Where a 28 mm frame tube leaves the electronics bay of a spraying drone, the bay's wall has an open notch, and this part keeps rain and rinsing water out of it. Taking the tube's axis as datum, the floor on which the tube rests lies 14 mm below, the notch reaches 14.3 mm up and to each side and widens to 30 mm at the floor, the wall ends on one side of the tube 17 mm from the axis, in an upright corner rounded to 3 mm, and a flat clamp 40 mm wide and 18.5 mm high, with a rounded top and a 28 mm slot for the tube that is open below, stands outside the wall, 2.0 mm from it at the floor and 2.4 mm at the top. The tube is already built into the frame when the part goes on, so it can't be threaded over an end; 900 are needed a year.

The gap varies from 2.0 to 2.4 mm, so the seal must give way easily: closed-cell EPDM foam, cut from 3 mm sheet. Between wall and clamp it is squeezed by a third at the floor and a fifth at the top.

Its outline is the clamp's, 40 mm wide and 18.5 mm high with the same rounded top, so the clamp presses on it everywhere but in the two corners under the tube, which the foam fills by itself. That covers the notch by about 4 mm above and 5 mm at the side where the wall runs on. At the wall's corner only 2 mm of wall is left beyond the notch, and the rounding falls away from the foam, which at the floor bears on little more than 1 mm. That is too little to trust against rinsing water, so once the wall is on, a bead of sealant is run between the wall's corner and the overhanging foam, from the floor to 24 mm above it, where the rounded top ends the overhang.

The hole is 27 mm, 1 mm less than the tube, and the foot reaches 0.5 mm below the floor's level. Both edges therefore press on what they meet.

An 8 mm mouth at the bottom lets the seal be opened and put over the tube. It lies where tube and floor are less than 0.6 mm apart, which keeps the remaining gap small. The foam alone doesn't shut it: on each side of the line where the tube touches the floor, it leaves a slit 4 mm wide and up to 0.6 mm high, through which water would creep into the bay. Sealant therefore fills the mouth over its full 8 mm. No nozzle reaches so far under the tube once the seal is on, so a bead is run into the wedge between tube and floor from both sides first, and the foam's two ends push it inward as they close. The clamp goes on while it is still wet.

The model, in CadQuery, is of the foam alone, without the sealant:

```python
"""Tube seal. It is opened and put over the tube, and presses on tube and floor."""

import cadquery as cq

TUBE_D = 28
CLAMP_W = 40
CLAMP_TOP = 18.5
TUBE_SEAL_T, TUBE_SEAL_SQUEEZE, TUBE_SEAL_MOUTH = 3, 0.5, 8  # foam between wall and clamp shuts each notch, with sealant in the mouth and at the wall's corner

foot = -TUBE_D / 2 - TUBE_SEAL_SQUEEZE
seal = (
    cq.Workplane("XY")
    .moveTo(0, (CLAMP_TOP + foot) / 2)
    .rect(CLAMP_W, CLAMP_TOP - foot)
    .extrude(TUBE_SEAL_T)
    .edges("|Z and >Y")
    .fillet(CLAMP_TOP)
    .moveTo(0, 0)
    .circle(TUBE_D / 2 - TUBE_SEAL_SQUEEZE)
    .cutBlind(TUBE_SEAL_T)
    .moveTo(0, foot)
    .rect(TUBE_SEAL_MOUTH, TUBE_D / 2)
    .cutBlind(TUBE_SEAL_T)
)

result = seal
```
